A cat toy's wand is a 1.2 mm spring wire. This part joins it to the driven peg, and the owner must be able to push it on and pull it off by hand.

Datum: the shoulder at the peg's foot, 5 mm across. The peg is 4.5 mm thick, 3.4 mm over two flats, and 7.6 mm long, and its end tapers to 3.5 mm. On each round side it has a bump 0.35 mm high and 1 mm wide that starts 5 mm up and is ramped both ways. Round the foot is a well 8.4 mm across, with its floor 0.5 mm below the datum and its rim 2.35 mm above.

The wire comes straight down the axis from above. Its last 5.6 mm are followed by a toe, bent by 40°.

The wire passes on up to 60 mN m and must not turn or pull out. Someone may push down with 50 N. Indoors, sometimes damp. 50,000 a year.

Moulding the sleeve over the wire's bent toe locks the wire against turning and pulling, without glue. Nylon is hard enough to drive and springy enough for a latch.

The sleeve is 7 mm across, which leaves 0.7 mm in the well, and 18.5 mm long. Three shallow grooves help the fingers, and a cone runs up to the wire.

The socket starts round, with a lead-in, so it finds the peg. Above that, two flats with 0.05 mm of play take the torque, either way round.

A lead-in of 0.3 mm a side would open the mouth to 5.15 mm, so the sleeve's end would miss the 5 mm shoulder: pushed down, it would sink 0.125 mm and wedge its hoop on the shoulder's edge. The lead-in is therefore 0.1 mm a side; the mouth is 4.75 mm, still finds the peg's tapered end, and rests on about 1.55 mm² of the shoulder, which takes 50 N at some 32 MPa, where damp nylon yields near 40 MPa.

The lowest 1.3 mm is a closed hoop that bears on the peg when the wand's end is pulled down. A tongue 2.45 mm wide stands on this hoop between two slits, and its tip catches under a bump by about 0.3 mm. A groove in the opposite wall lets the other bump pass.

Damp nylon softens, so the latch then holds less. Its forces have to be tested.

CAD program (CadQuery, mm):

```python
"""Wand sleeve."""

import math
import cadquery as cq


def sin(degrees):
    return math.sin(math.radians(degrees))


def cos(degrees):
    return math.cos(math.radians(degrees))


def tan(degrees):
    return math.tan(math.radians(degrees))


FINE_DRAFT = 0.5  # the pips' grooves; the bore is straight
PEG_D = 4.5
PEG_L = 7.6
PEG_FLATS = 3.4
PIP_Z, PIP_H, PIP_W, PIP_RAMPS = 5, 0.35, 1, (55, 30)  # one on each side, for the sleeve's latch: some 6 N on and 15 N off
SLEEVE_D, SLEEVE_GRIP, SLEEVE_L, SLEEVE_TOP_D = 7, 10.5, 18.5, 3.2
SOCKET_PLAY, SOCKET_MOUTH, SOCKET_L = 0.05, 2.8, PEG_L + 0.6  # a round mouth, two flats that take the torque, and room for the peg's gate
HOOP_H = 1.3  # the mouth is a closed hoop, which bears on the peg when the wand is pulled down
LATCH_SLIT, LATCH_LAND, PIP_PLAY = 0.5, 0.4, 0.15  # a tongue at the rear stands on the hoop, and its tip catches under a pip
PIP_ROOM = PIP_Z + 1.2  # top of the window over the tongue, and of the idle pip's groove
ROD_D = 1.2  # spring wire; at 50 mN m it bends with 300 MPa and winds up some 20 degrees
ROD_FOOT, FOOT_LEG, FOOT_BEND, FOOT_RADIUS = 5.6, 2.4, 40, 2.4  # a straight and a bent toe that lock it in the sleeve
ROD_STRAIGHT = 2  # the rod's straight above the sleeve


def slab(xs, ys, root, tip, draft=FINE_DRAFT):
    """A rib or pocket along z that spans xs and ys at its tip and is wider toward its root."""
    (x0, x1), (y0, y1) = sorted(xs), sorted(ys)
    g = abs(tip - root) * tan(draft)
    return (
        cq.Workplane("XY", origin=((x0 + x1) / 2, (y0 + y1) / 2, root))
        .rect(x1 - x0 + 2 * g, y1 - y0 + 2 * g)
        .workplane(offset=tip - root)
        .rect(x1 - x0, y1 - y0)
        .loft(ruled=True)
    )


def about(middle, width):
    return middle - width / 2, middle + width / 2


def turned(*points):
    """A solid of revolution about z from its half section."""
    return cq.Workplane("XZ").polyline(points).close().revolve(360, (0, 0, 0), (0, 1, 0))


def pip_groove(end):
    """The way of a pip up the socket at +y; it runs out into the bore at the height end."""
    bore, floor = (PEG_D + SOCKET_PLAY) / 2, PEG_D / 2 + PIP_H + SOCKET_PLAY
    groove = turned((0, 0), (floor, 0), (floor, end - (floor - bore) / tan(PIP_RAMPS[1])), (0, end + bore / tan(PIP_RAMPS[1])))
    return groove.intersect(slab(about(0, PIP_W + 2 * PIP_PLAY), (0, SLEEVE_D), 0, SOCKET_L))


def sleeve_socket():
    """A round mouth with a lead-in and a groove for each pip, and two flats above it."""
    r, bore, flat = SLEEVE_D / 2, (PEG_D + SOCKET_PLAY) / 2, (PEG_FLATS + SOCKET_PLAY) / 2
    side = (
        cq.Workplane("XZ")
        .polyline([(r, SOCKET_MOUTH - (r - flat)), (r, SLEEVE_GRIP), (flat, SLEEVE_GRIP), (flat, SOCKET_MOUTH)])
        .close()
        .extrude(r, both=True)
    )
    return (
        turned((0, 0), (bore + 0.1, 0), (bore, 0.5), (bore, SOCKET_L), (0, SOCKET_L))  # a slight lead-in, so that the end rests on the peg's shoulder
        .cut(side)
        .cut(side.mirror("YZ"))
        .union(pip_groove(PIP_Z - LATCH_LAND))
        .union(pip_groove(PIP_ROOM).rotate((0, 0, 0), (0, 0, 1), 180))
    )


def sleeve_blank():
    """The sleeve without the room of the rod that it is moulded over."""
    r, flat = SLEEVE_D / 2, (PEG_FLATS + SOCKET_PLAY) / 2
    grooves = [(r - 0.02 * z - cut, z + step) for z in (4.5, 6.5, 8.5) for step, cut in ((-0.4, 0), (0, 0.15), (0.4, 0))]
    sleeve = turned(
        (0, 0), (r, 0), *grooves, (r - 0.2, SLEEVE_GRIP), (r - 0.45, SLEEVE_GRIP + 0.2), (SLEEVE_TOP_D / 2, SLEEVE_L), (0, SLEEVE_L)
    ).cut(sleeve_socket())
    for side in (-1, 1):  # the latch's slits and its window
        sleeve = sleeve.cut(slab((side * flat, side * (flat - LATCH_SLIT)), (0, SLEEVE_D), HOOP_H, PIP_Z, 0))
    for width, top in ((2 * flat, PIP_Z + LATCH_SLIT), (PIP_W + 2 * PIP_PLAY, PIP_ROOM)):
        sleeve = sleeve.cut(slab(about(0, width), (0, SLEEVE_D), PIP_Z, top, 0))
    return sleeve


def make_rod_foot():
    """The rod's bent toe and the straight that leaves the sleeve, whose top is at z = 0."""
    bend_y, bend_z = FOOT_RADIUS * (1 - cos(FOOT_BEND)), -ROD_FOOT - FOOT_RADIUS * sin(FOOT_BEND)
    toe_y, toe_z = bend_y + FOOT_LEG * sin(FOOT_BEND), bend_z - FOOT_LEG * cos(FOOT_BEND)
    path = (
        cq.Workplane("YZ")
        .moveTo(toe_y, toe_z)
        .lineTo(bend_y, bend_z)
        .tangentArcPoint((0, -ROD_FOOT), relative=False)
        .lineTo(0, ROD_STRAIGHT)
    )
    toe = cq.Plane(origin=(0, toe_y, toe_z), xDir=(1, 0, 0), normal=(0, -sin(FOOT_BEND), cos(FOOT_BEND)))
    return cq.Workplane(toe).circle(ROD_D / 2).sweep(path)


result = sleeve_blank().cut(make_rod_foot().translate((0, 0, SLEEVE_L)))
```
